A cart's rear swing arm pivots on a level 12 mm pin, held by this bracket under a cross beam. The pin's axis is the datum: the beam's flat underside lies 40 mm above it, and the beam with its two fixing plates measures 40 mm fore and aft. The arm's boss is 44 mm in diameter and 70 mm wide over its bush flanges, and swings about 10 degrees up and 6 down. Each end of the pin may load the bracket with 2.7 kN vertically, and the arm pushes sideways with up to 630 N. Road dirt reaches it. Forty a year are needed, two for each cart.

One folded U does the work of two cheeks and a bridge, and keeps the pin holes in line. It is cut from 5 mm S235, which welds readily to the fixing plates, and is painted after welding.

The gap is 70.6 mm, so the arm has 0.6 mm of end play. The bridge lies against the beam and leaves 13 mm above the boss. The fork is 40 mm deep, flush with the fixing plates so that their edges can be welded.

The pin holes are 12.2 mm. At 2.7 kN the hole bears 2700 / (12 × 5) = 45 MPa. Side load matters more: if one cheek takes all 630 N, 30 mm below the bend, it sees 18.9 N m on 167 mm³, or 113 MPa. The bend sees more, because an upward 2.7 kN on the same cheek adds to this. Where the bridge's flat ends, the two make 630 × 37.5 + 2700 × 7.5 = 43,900 N mm, or 263 MPa, and S235 yields at 235 MPa. So the welds must run right to the ends of the fixing plates, which are 70.6 mm wide and reach 5 mm over each bend. The sheet then bears 630 × 36.5 + 2700 × 3.75 = 33,100 N mm at the plates' ends, or 199 MPa. The lower corners are rounded to 12 mm.

The part in build123d (millimetres):

```python
"""Clevis."""

import math
from build123d import *

BUSH_T = 1
PIN_HOLE = 12.2
POST_BOTTOM = 236
PIVOT_BEAM_H = 60
TYRE_R = 136
END_PLAY = 0.6
PIVOT_BOSS_H = 34
CLEVIS_T = 5
CLEVIS_L = 40
CLEVIS_GAP = 2 * (PIVOT_BOSS_H + BUSH_T) + END_PLAY
CLEVIS_W = CLEVIS_GAP + 2 * CLEVIS_T
CLEVIS_H = POST_BOTTOM - PIVOT_BEAM_H - TYRE_R
X, Y, Z = Vector(1, 0, 0), Vector(0, 1, 0), Vector(0, 0, 1)


def at(origin, z=Z, x=None):
    """A place, by its origin and the ways that its z and x point."""
    z = Vector(z)
    return Location(Plane(origin, x_dir=Vector(x) if x is not None else X if abs(z.X) < 0.9 else Y, z_dir=z))


def folded(line, t, r, plane=Plane.XZ):
    """The section of sheet t thick, bent at an inside radius r along this middle line."""
    line = [Vector(p) for p in line]
    ways = [(b - a).normalized() for a, b in zip(line, line[1:])]
    pairs = list(zip([ways[0], *ways], [*ways, ways[-1]]))
    shifts = [Z.cross(a + b) * (t / 2 / (1 + a.dot(b))) for a, b in pairs]
    with BuildSketch(plane) as section:
        Polygon(*[p - s for p, s in zip(line, shifts)], *[p + s for p, s in zip(line, shifts)][::-1], align=None)
        for p, shift, (a, b) in list(zip(line, shifts, pairs))[1:-1]:
            inward = shift * math.copysign(1, a.cross(b).Z)
            for corner, radius in ((p + inward, r), (p - inward, r + t)):
                fillet(section.vertices().sort_by_distance(corner)[0], radius)
    return section.sketch


def mirrored(half):
    """A line that is symmetric about x = 0, from its right half."""
    return [(-x, y) for x, y in half[::-1]] + list(half)


cheek, nose = (CLEVIS_W - CLEVIS_T) / 2, CLEVIS_L / 2
with BuildPart() as clevis:  # origin on the pivot
    extrude(folded(mirrored([(cheek, CLEVIS_H - CLEVIS_T / 2), (cheek, -nose)]), CLEVIS_T, CLEVIS_T), nose, both=True)
    fillet(clevis.edges().filter_by(Axis.X).group_by(Axis.Z)[0], 12)
    with Locations(at((0, 0, 0), X)):
        Hole(PIN_HOLE / 2)

result = clevis.part
```
